People lift a pool robot's floating battery by a hollow loop at its stern, made of two halves. This is the front half, the one that sits on the float. Datum: middle of the float's keel, x across, y toward the stern, z up.

- Seat: an upright plane at y = 122, from z = 47.3 to the deck at z = 80, in a recess 196.6 mm wide. The float is open below its deck there, and bears on the handle only with the deck's edge and the ends of four screw bosses, 9 mm across.
- Screws into the float, 4.2 mm, at (±46, z = 55) and (±70, z = 70); they clamp both halves.
- The rear half meets this one in a plane through y = 129, z = 47.3, leaning 27° sternward. Two 2.9 mm screws come from it at x = ±72, z = 156.
- A 14 mm cable and its gland pass at x = 0, z = 47, and need 33 mm of width.
- Load: 80 N sternward at z = 156.
- A wet hand, 130 x 45 mm, must fit.
- Sun and splashing; 20,000 a year.

The pull acts 109 mm above the foot of the seat and makes 80 N x 109 mm = 8.7 N m there. The foot tips about the lower rims of the lower bosses, at z = 50.5, and the two upper screws, 19.5 mm higher, hold it with 80 N x 105.5 mm / 19.5 mm / 2 = 216 N each, far below the 1 kN or so that pulls a 4.2 mm screw out of ASA. The loop is 196 mm wide, nearly the whole recess, which leaves room for the hand and sets its legs close to these screws; its foot covers the seat up to the deck, into which it blends.

The hand opening is 152 mm wide and 57 mm high along the lean. Above it a bar 24 mm high remains, and this half gives 10.7 mm of its depth, or 12 mm measured along the float. A hollow shell keeps it light, which matters so far above the water. Its walls are 2.5 mm thick, but only 2.2 mm in the leaning front and 1.9 mm in the slope down to the deck; the inside corners that carry load are rounded by 1.2 mm.

Four 4.6 mm holes in the foot let the main screws through to the float. Two posts in the upper corners take the small screws. An arch in the foot clears the cable's gland. ASA suits the sun. The injection mould opens along the float and parts in the leaning joint plane, so no slide is needed.

The part in CadQuery (millimetres):

```python
"""Float handle."""

import math
import cadquery as cq

WALL = 2.5
FINE_DRAFT = 0.6  # ribs, bosses and deep walls
CORNER_R = 1.2
PILOT = {2.9: 2.3, 3.5: 2.8, 4.2: 3.3}  # holes for thread-forming screws
CLEAR = {2.9: 3.2, 3.5: 3.9, 4.2: 4.6, 3: 3.4, 4: 4.5}
BOSS = {2.9: 6.5, 3.5: 7.5, 4.2: 9}
FLOAT_H = 80
FLOAT_SPLIT = [(-200, 38), (-134, 38, 6), (-122, 47, 6), (200, 47)]
FLOAT_SEAT_Z = 50
FLOAT_GLAND_Z = 47
LOOP_Y, LOOP_LEAN, LOOP_HALF, LOOP_L, LOOP_T, LOOP_HOLE = 122, 27, 98, 136, 12, (152, 55, 112)
LOOP_FOOT_SCREWS, LOOP_TOP_SCREWS = [(s * x, z) for x, z in ((46, 55), (70, 70)) for s in (-1, 1)], [(x, 156) for x in (-72, 72)]
BIG = 600


def tan(degrees):
    return math.tan(math.radians(degrees))


def outline(plane, half, low, high, top_r, low_r=0, inset=0):
    """A rectangle about the plane's y axis with rounded corners, moved in all round by inset."""
    half, low, high = half - inset, low + inset, high - inset
    r = top_r - inset
    q = low_r - inset if low_r else 0
    k = 1 - math.sqrt(0.5)
    path = (
        cq.Workplane(plane)
        .moveTo(half, low + q)
        .lineTo(half, high - r)
        .threePointArc((half - k * r, high - k * r), (half - r, high))
        .lineTo(r - half, high)
        .threePointArc((k * r - half, high - k * r), (-half, high - r))
        .lineTo(-half, low + q)
    )
    if q:
        path = (
            path.threePointArc((k * q - half, low + k * q), (q - half, low))
            .lineTo(half - q, low)
            .threePointArc((half - k * q, low + k * q), (half, low + q))
        )
    return path.close()


def ruled(outlines):
    return cq.Workplane(obj=cq.Solid.makeLoft([o.val() for o in outlines], True))


def pegs(d, y, height, at, draft=FINE_DRAFT):
    """Round bosses or holes toward -y, d across at y and narrowing by the draft."""
    cone = cq.Solid.makeCone(d / 2, d / 2 - height * tan(draft), height)
    return (
        cq.Workplane("XZ", origin=(0, y, 0))
        .pushPoints(at)
        .eachpoint(lambda loc: cone.moved(loc), useLocalCoordinates=True)
    )


def notches(part):
    """The edges at which two faces meet in a sharp inside corner."""
    found = []
    for edge in part.Edges():
        middle = edge.positionAt(0.5)
        normals = [face.normalAt(middle).normalized() for face in edge.ancestors(part, "Face").Faces()]
        a, b = normals[0], normals[-1]
        # beside an inside corner there is material, beside an outside corner there is none
        if a.cross(b).Length > 0.6 and part.isInside(middle + (a - b) * 0.02):
            found.append(edge)
    return found


def loop_plane(shift=0):
    """The leaning plane in which the halves of the float's handle meet, shifted along y."""
    return cq.Plane(
        origin=(0, LOOP_Y + 7 + shift, FLOAT_SPLIT[-1][1] + 0.3),
        xDir=(1, 0, 0),
        normal=(0, -math.cos(math.radians(LOOP_LEAN)), math.sin(math.radians(LOOP_LEAN))),
    )


def before_loop(shift):
    """The space in front of the leaning plane."""
    return cq.Workplane(loop_plane(shift)).rect(BIG, BIG).extrude(200)


def loop_body(inset=0):
    """The front half of the float's handle as one solid, or its room."""
    rows = [(-inset, 0), (LOOP_T - 5 - 0.4 * inset, 0.5), (LOOP_T - inset, 4.5 - 0.6 * inset)]  # shift, bevel
    body = ruled([outline(loop_plane(-shift), LOOP_HALF, -25, LOOP_L, 30, inset=inset + bevel) for shift, bevel in rows])
    hole = ruled([outline(loop_plane(-shift), LOOP_HOLE[0] / 2, *LOOP_HOLE[1:], 13, 13, -inset - bevel) for shift, bevel in rows])
    # the foot blends into the float's deck
    foot = ruled([
        outline(cq.Plane.named("XZ", origin=(0, y, 0)), LOOP_HALF - step, 30, z, 4, inset=inset)
        for y, z, step in ((LOOP_Y + inset, FLOAT_H, 1.6), (LOOP_Y + 9, FLOAT_H + 1.5, 1.4), (LOOP_Y + 22, FLOAT_H + 13, 1.1))
    ])
    return (
        body.cut(hole)
        .union(foot)
        .intersect(before_loop(inset))
        .cut(cq.Workplane("XZ", origin=(0, LOOP_Y + inset, 0)).rect(BIG, BIG).extrude(200))
    )


def loop_y(z):
    """y of the handle's parting at that height."""
    return loop_plane().origin.y + (z - loop_plane().origin.z) * tan(LOOP_LEAN)


LOOP_JOINT_Y = loop_y(LOOP_TOP_SCREWS[0][1]) + 1

room = loop_body(WALL)
bosses = pegs(BOSS[2.9], LOOP_JOINT_Y, 25, LOOP_TOP_SCREWS, -FINE_DRAFT).cut(before_loop(1 - LOOP_T))

# the half of the handle, cut off over the hull, with the arch for the tether
hull = cq.Workplane("XY", origin=(0, 0, loop_plane().origin.z)).rect(BIG, BIG).extrude(-200)
cable_arch = outline(cq.Plane.named("XZ", origin=(0, 110, 0)), 17, FLOAT_GLAND_Z - 17, FLOAT_GLAND_Z + 17, 16.5).extrude(-70)
handle = loop_body().cut(room).cut(hull).cut(cable_arch).union(bosses)


def in_room(edge):
    middle = edge.positionAt(0.5)
    return middle.z > FLOAT_SEAT_Z + 4 and room.val().distance(cq.Vertex.makeVertex(*middle.toTuple())) < 0.01


handle = handle.newObject([edge for edge in notches(handle.val()) if in_room(edge)]).fillet(CORNER_R)
handle = handle.cut(pegs(PILOT[2.9], LOOP_JOINT_Y, 9, LOOP_TOP_SCREWS))
handle = handle.cut(
    cq.Workplane("XZ", origin=(0, LOOP_Y, 0)).pushPoints(LOOP_FOOT_SCREWS).circle(CLEAR[4.2] / 2).extrude(-WALL)
)

result = handle
```
